Inside the upper die of our badge press, a plug pushes the printed, domed shell out of a steel-lined ring with up to 2.5 kN. It must press near the shell's edge and leave the print unmarked. Measure up from its lower face.

The lining's bore is 58.4 mm. The ring has a 5 mm thick inward flange with a 53.9 mm opening, and hangs on the plug by it, the flange's underside at z = 6. It must be free to rise 8 mm and to turn 7.8° each way, ended by a 3 mm wide key in the flange's notch at +x, whose straight outer end lies 28.4 mm from the axis when the ring is in mid-turn.

A plate above, its underside at z = 19, has a 51.2 mm recess 3.5 mm deep and a groove for the same key. The ram's 10 mm pilot ends at z = 18.5, where a 12 mm washer and an M6 cap screw go on from below. A threaded rod end with a nut and a 10 mm washer hangs from the plate at x = 15, down to z = 12.5. Air must escape upward at 16 mm radius, 120°. 30,000 a year.

The shell's dome mustn't be touched hard, so the face is dished 3 mm and leaves a 2.2 mm land at the edge. After its 0.4 mm chamfer that land has about 302 mm², or 8 MPa at full load. ABS carries that, and a polished cavity gives a face that won't mark the print.

The rim is 58.05 mm across, 0.35 mm under the bore, and only 6 mm high: the ring hangs on its top. Above it a 51 mm neck stands about 1.4 mm clear of the flange all round, so the ring can't wedge on it. The neck ends at z = 22.5 in the plate's recess. Its 3 mm key enters the plate's groove and limits the ring's turn. The key ends 28 mm from the axis. At 28.5 mm its corners would cut up to 0.1 mm into the notch's straight end as the ring turns, and the ring would get by only by shifting in its play. At 28 mm they clear it by 0.4 mm, more than the 0.18 mm the ring can shift, and the key still laps the flange by 1 mm.

From above, the neck is cored to a wall of about 2.2 mm with six 3.4 mm ribs to a central hub. The hanging nut fits between two of them. The hub's 4 mm floor takes the pilot, and a 13 mm bore below hides the screw. A vent runs through, 2.1 mm across in the floor.

CAD program (CadQuery, mm):

```python
"""Plug."""

from math import cos, radians, sin, tan
import cadquery as cq

DRAFT = 0.6
WALL = 3.5
RIB = 2.2
LOAD_RIB = 3.4
CHAMFER = 0.4
RUN_FIT = 0.25
BADGE_BORE = 58.4
RING_PLAY = 0.35
KEY_W = 3
UPPER_Z = 60.5
UPPER_H = 19
LINER_H = 14
MODE_GAP = 8
PLATE_T = 7
PLATE_Z = UPPER_Z + UPPER_H + MODE_GAP
PLUG_RECESS, PLUG_DISH, PLUG_LAND = 8, 3, 2.2
NECK_D = 51
NECK_KEY = 2.5  # its corners clear the end of the ring's notch as the ring turns
PLUG_Z = UPPER_Z + PLUG_RECESS
PLUG_RIM = LINER_H - PLUG_RECESS
PLUG_H = PLATE_Z + PLATE_T - WALL - PLUG_Z
HUB_D, HUB_BORE, HUB_FLOOR = 19, 13, 4
VENT_D, VENT_CIRCLE, VENT_ANGLE = 2.5, 16, 120
PILOT_D = 10


def lean(height):
    return height * tan(radians(DRAFT))


def polar(r, angle):
    return r * cos(radians(angle)), r * sin(radians(angle))


def stud(d, z0, z1, at=(0, 0)):
    """A drafted round boss or hole, d across at z0 and narrowing toward z1."""
    height = abs(z1 - z0)
    radii = [d / 2, d / 2 - lean(height)]
    bottom, top = radii if z1 > z0 else radii[::-1]
    return cq.Workplane(
        obj=cq.Solid.makeCone(bottom, top, height, pnt=cq.Vector(*at, min(z0, z1)))
    )


def rib(t, z0, z1, start, end):
    """A drafted rib or groove along x from start to end, t thick at z0 and narrowing toward z1."""
    tip = t / 2 - lean(abs(z1 - z0))
    return (
        cq.Workplane("YZ", origin=(start, 0, 0))
        .polyline([(-t / 2, z0), (t / 2, z0), (tip, z1), (-tip, z1)])
        .close()
        .extrude(end - start)
    )


face_r = (BADGE_BORE - RING_PLAY) / 2 - PLUG_LAND
dish_r = (face_r ** 2 + PLUG_DISH ** 2) / (2 * PLUG_DISH)
dish = cq.Workplane("XZ", origin=(0, 0, PLUG_DISH - dish_r)).sphere(dish_r)

cup = (
    stud(NECK_D - 2 * RIB, PLUG_H, 0)
    .cut(dish.translate((0, 0, WALL)))
    .cut(stud(HUB_D, 0, PLUG_H))
)
load_rib = rib(LOAD_RIB, 0, PLUG_H, HUB_BORE / 2, NECK_D / 2)
for a in range(30, 360, 60):
    cup = cup.cut(load_rib.rotate((0, 0, 0), (0, 0, 1), a))

plug = (
    stud(BADGE_BORE - RING_PLAY, PLUG_RIM, 0)
    .faces("<Z").edges().chamfer(CHAMFER)
    .union(stud(NECK_D, PLUG_RIM, PLUG_H))
    .union(rib(KEY_W, PLUG_RIM, PLUG_H, NECK_D / 2 - 1, NECK_D / 2 + NECK_KEY))
    .cut(dish)
    .cut(cup)
    .cut(stud(HUB_BORE, 0, PLUG_H - HUB_FLOOR))
    .cut(stud(PILOT_D + RUN_FIT, PLUG_H - HUB_FLOOR, PLUG_H))
    .cut(stud(VENT_D, PLUG_H, 0, polar(VENT_CIRCLE, VENT_ANGLE)))
)

result = plug
```
